Upright member on the moving shelf of an easel. It keeps the shelf from tipping and carries a sliding mast in front. Heights are from its foot.

- A fixed T-shaped runner enters from behind: neck 18.4 mm wide, head 32 mm wide, 44.5 mm tall, with a 2.7 mm groove between head and shoulder
- The runner's shoulder lies 25.7 mm behind the guide's front; the fixed frame leaves 66.7 mm of width
- The runner's lower edge travels from 213 to 803 mm; the head must be put in from behind
- The mast's support strip, 22.2 mm wide, covers the front
- Two 8 mm mast fixings cross it 863 and 967 mm up. The lower one has 16 mm washers and springs inside, fitted from behind; the upper has a 12.7 mm spacer passing through the back
- The mast pushes back with 70 N at 1,900 mm
- 300 a year

A hollow section can hold the runner's head inside and the mast outside. I choose mild steel tube, 63.5 × 25.4 × 2.1 mm and 1,012 mm long. It clears the frame by 1.6 mm a side, and its wall has 0.3 mm of play on each face in the runner's groove.

A 19 mm slot milled in the back passes the neck with 0.3 mm a side. Near the foot it opens into a 40 × 56 mm window for the head. The window ends at 208 mm, 5 mm below the runner's lowest position, so the head cannot escape in use.

The slot's upper end is centred on the lower mast fixing, which lets the 16 mm washers and springs in. A 13 mm hole passes the spacer, and 8.2 mm holes take the fixings. The window is the weakest place: 70 N × 1.69 m gives about 85 MPa there.

The part in CadQuery (millimetres):

```python
"""Guide."""

import cadquery as cq

INCH = 25.4  # tube, bar and sheet come in inch sizes
THICK = 4.76
PLAY = 0.3  # a side, on sliding members
RAIL_Z = 1219
RISE = 450
BEAM_H = 1.75 * INCH
BEAM_Z = 529
BEAM_TOP = BEAM_Z + BEAM_H / 2
SOLE_TOP = BEAM_TOP + THICK
GUIDE_W, GUIDE_T, GUIDE_WALL, GUIDE_L = 2.5 * INCH, INCH, 2.1, 1012
MAST_LOCK_Z, SHOE_SPAN = 1523, 104
MAST_PIN_Z = MAST_LOCK_Z - SHOE_SPAN
SHOE_HOLE = 8.2
SPACER_HOLE = 13
GIB_NECK = 18.4
SLOT_W, WINDOW_W, WINDOW_L, WINDOW_R = GIB_NECK + 2 * PLAY, 40, 56, 6  # in the guide's back
WINDOW_Z = RAIL_Z - RISE - WINDOW_L / 2 - 5


def tube(w, h, length, wall):
    outer = cq.Workplane("XY").rect(w, h).extrude(length).edges("|Z").fillet(2 * wall)
    inner = (
        cq.Workplane("XY")
        .rect(w - 2 * wall, h - 2 * wall)
        .extrude(length)
        .edges("|Z")
        .fillet(wall)
    )
    return outer.cut(inner)


# slot for the gib, with a window to put it in
slot = (
    cq.Workplane("XZ")
    .center(0, (WINDOW_Z + MAST_PIN_Z) / 2 - SOLE_TOP)
    .slot2D(MAST_PIN_Z - WINDOW_Z + SLOT_W, SLOT_W, 90)
    .extrude(-GUIDE_T)
)
window = (
    cq.Workplane("XZ")
    .center(0, WINDOW_Z - SOLE_TOP)
    .rect(WINDOW_W, WINDOW_L)
    .extrude(-GUIDE_T)
    .edges("|Y")
    .fillet(WINDOW_R)
)
spacer_hole = (
    cq.Workplane("XZ")
    .center(0, MAST_LOCK_Z - SOLE_TOP)
    .circle(SPACER_HOLE / 2)
    .extrude(-GUIDE_T)
)
shoe_holes = (
    cq.Workplane("XZ")
    .pushPoints([(0, z - SOLE_TOP) for z in (MAST_PIN_Z, MAST_LOCK_Z)])
    .circle(SHOE_HOLE / 2)
    .extrude(GUIDE_T, both=True)
)

guide = (
    tube(GUIDE_W, GUIDE_T, GUIDE_L, GUIDE_WALL)
    .cut(slot)
    .cut(window)
    .cut(spacer_hole)
    .cut(shoe_holes)
)

result = guide
```
